- Braces an upright 30 mm column on a flat steel plate; one stands on each of the column's four sides.
- Datum: the corner where plate and column face meet.
- On the plate: M6 bolts 40 and 94 mm out from the corner, on the column's centre line.
- On the column: M6 screws into its slot, 40 and 94 mm up, on the same centre line.
- Worst load: 200 N sideways on the column, 1,213 mm above the plate, which is 243 N m. Assume one opposite pair takes it all; their bolt groups are 164 mm apart, so each sees about 1.5 kN up or down.
- Indoors, dry. The screws are tightened with a hex key from above and from the side.
- Four a year.

Four pieces a year don't justify a casting or a die, so this is one laser-cut blank of 3 mm aluminium with two folds: a foot on the plate and an upright on the column, joined by a triangular web.

The web stands to one side of the bolt line, 15 mm from it, so a key reaches every screw. The price is bending in the foot. With 12 mm from the bolts to the fold and a foot 96 mm long, 1,480 × 12 / (96 × 3² / 6) = 123 MPa, against a yield of about 190.

The legs are 110 mm long, which leaves 16 mm beyond the outer holes. Foot and upright both begin 14 mm from the corner, so the two folds don't run into each other. The 7 mm holes give the M6 screws 0.5 mm all round to take up small errors between plate and column.

CAD program (CadQuery, mm):

```python
"""Gusset. It stands in the corner between the base plate (z = 0) and the column (x = 0)."""

import math

import cadquery as cq

AL_T = 3  # thickness of the aluminium sheet
SLOT_HOLE_D = 7
GUSSET_LEG, GUSSET_START, GUSSET_TIP, GUSSET_HALF, GUSSET_HOLES = 110, 14, 16, 12, (40, 94)


def gusset_web():
    t, leg, start = AL_T, GUSSET_LEG, GUSSET_START
    return (start, 2 * t), (leg, 2 * t), (leg, GUSSET_TIP), (GUSSET_TIP, leg), (2 * t, leg), (2 * t, start), (start, start)


t, leg, start, half = AL_T, GUSSET_LEG, GUSSET_START, GUSSET_HALF
s = math.sqrt(0.5)

web = cq.Workplane("XZ", origin=(0, half + 2 * t, 0)).polyline(gusset_web()).close().extrude(t)

# The flange on the base plate, with its square bend up to the web
flange = (
    cq.Workplane("YZ", origin=(start, 0, 0))
    .moveTo(-half, 0)
    .lineTo(half, 0)
    .threePointArc((half + 2 * t * s, 2 * t - 2 * t * s), (half + 2 * t, 2 * t))
    .lineTo(half + t, 2 * t)
    .threePointArc((half + t * s, 2 * t - t * s), (half, t))
    .lineTo(-half, t)
    .close()
    .extrude(leg - start)
)
holes = cq.Workplane("XY").pushPoints([(h, 0) for h in GUSSET_HOLES]).circle(SLOT_HOLE_D / 2).extrude(t)
flange = flange.cut(holes)

# The flange on the column is the same one, with x and z swapped
result = web.union(flange).union(flange.mirror((1, 0, -1)))
```
